- Props the front of an armrest's padded board above its arm tube. Further back, a 16 mm rail does this.
- Below: the crown of a steel tube, 22 mm outside.
- Above: the flat underside of a 3 mm aluminium board, 29 mm wide, 16 mm over that crown.
- An M6 screw comes up through the tube and the part into a nut in the board, tightened to 2.5 N·m.
- Load: 590 N straight down, when the user pushes up to stand.
- Hands come near it, and it gets wet.
- 1,200 a year.

This is a plain compression piece, so a ring turned from 6061 bar is enough. Its length must match the rail's 16 mm, or the board would slope or bend when the screws are drawn up.

The bore is 6.6 mm, for free entry of the M6 screw. The outside is 14 mm, which stays hidden under the 29 mm board and within the 22 mm tube. That leaves 120 mm². The screw's 2.1 kN and the user's 590 N together give 22 MPa in the ring. Its flat lower end touches the round tube only along a line, so it will bed in there, and the screw must be checked after first use.

One end has a 0.3 mm chamfer inside and out. Tumbling takes off the remaining burrs, and anodising protects the surface where hands and water reach it.

The part in FreeCAD (millimetres):

```python
"""Pad spacer."""

import FreeCAD as App
import Part
from FreeCAD import Vector

M6_CLEAR = 6.6
SPACER_D = 14
LEAD_IN = 0.3
ARM_RAIL_D = 16

outside = SPACER_D
bore = M6_CLEAR
length = ARM_RAIL_D

part = Part.makeCylinder(outside / 2, length).cut(Part.makeCylinder(bore / 2, length))
top_edges = [e for e in part.Edges if e.CenterOfMass.z > length - 0.01]
part = part.makeChamfer(LEAD_IN, top_edges)

result = part
Part.show(result)
```
